In a six-legged robot, each middle leg stands on a small plate that rocks up and down beside the body. We need 40 plates a year. Datum: middle of the rocking axis, x outward, y along that axis.

- The axis runs through two link balls, each 7 mm wide over its collars and held by an M3 screw. Their inner faces are 40 mm apart.
- The leg's post stands at x = 12.5 mm: a sleeve with a 7.04 mm spigot and a 14 mm flange on top, clamped from below by an M4 bolt on a 12 × 1.6 mm washer.
- The body's edge is at x = −20 mm, with a recess 39 mm wide and 12 mm deep opposite the plate.
- It rocks from 8.6° down to 13.3° up.
- The foot's design load is 700 N mm about the axis. A rod at the top of the post balances it.

Screws enter this plate from both edges and a sleeve from above, so it needs depth: 10 mm ABS sheet, routed from its underside, then reamed and edge-drilled.

It is 40 mm wide at the axis, to fit between the balls. Each edge has a 4 mm hole, 7.5 mm deep, for a brass M3 insert 6 mm long. The ball is then clamped metal on metal, and 3 mm of plastic remains above and below the insert.

Around the post the plate ends in a lobe of 15 mm radius, which carries the whole 14 mm flange. A 13 mm well, 3 mm deep, takes the bolt's washer; it leaves 7 mm of seat for the spigot and 8.5 mm of wall around it. Inboard the plate reaches x = −19 mm. Its 14 mm corner radii leave an end only 12 mm wide there, which faces the body's recess as it rocks. The foot's load and the rod's push balance each other in the post, so they hardly bend the plate.

The model, in CadQuery:

```python
"""Carrier."""

import cadquery as cq

SHEET = 10
INSERT_D = 4
LEAD_IN = 0.4
THICK_WASHER_D = 12
BOLT_WELL_D = THICK_WASHER_D + 1
BOLT_WELL = 3
SLEEVE_SEAT = 7
NOTCH_R = 14
BLEND_R = 3.5
HINGE_X, MID_X = 64.5, 77
CARRIER_IN, CARRIER_STEP, CARRIER_W, CARRIER_LOBE = 19, 5.5, 40, 15
INSERT_HOLE = 7.5  # depth of the hole for a hinge insert

lobe = (
    cq.Workplane("XY")
    .center((MID_X - HINGE_X) / 2, 0)
    .slot2D(MID_X - HINGE_X + 2 * CARRIER_LOBE, 2 * CARRIER_LOBE)
    .extrude(SHEET / 2, both=True)
)

# the two inner corners where the lobe leaves the step
blend_corners = cq.selectors.BoxSelector(
    (CARRIER_STEP - 0.5, -CARRIER_LOBE - 1, -1),
    (CARRIER_STEP + 0.5, CARRIER_LOBE + 1, 1),
)

carrier = (
    cq.Workplane("XY")
    .center((CARRIER_STEP - CARRIER_IN) / 2, 0)
    .box(CARRIER_IN + CARRIER_STEP, CARRIER_W, SHEET)
    .edges("|Z and <X")
    .fillet(NOTCH_R)
    .union(lobe)
    .edges("|Z")
    .edges(blend_corners)
    .fillet(BLEND_R)
)

carrier = (
    carrier.faces("<Z")
    .workplane(origin=(MID_X - HINGE_X, 0, 0))
    .hole(BOLT_WELL_D, BOLT_WELL)
    .faces(">Z")
    .workplane(origin=(MID_X - HINGE_X, 0, 0))
    .cskHole(SLEEVE_SEAT, SLEEVE_SEAT + 2 * LEAD_IN, 90)
)

for side in ("<Y", ">Y"):
    carrier = carrier.faces(side).workplane(origin=(0, 0, 0)).hole(INSERT_D, INSERT_HOLE)

result = carrier
```
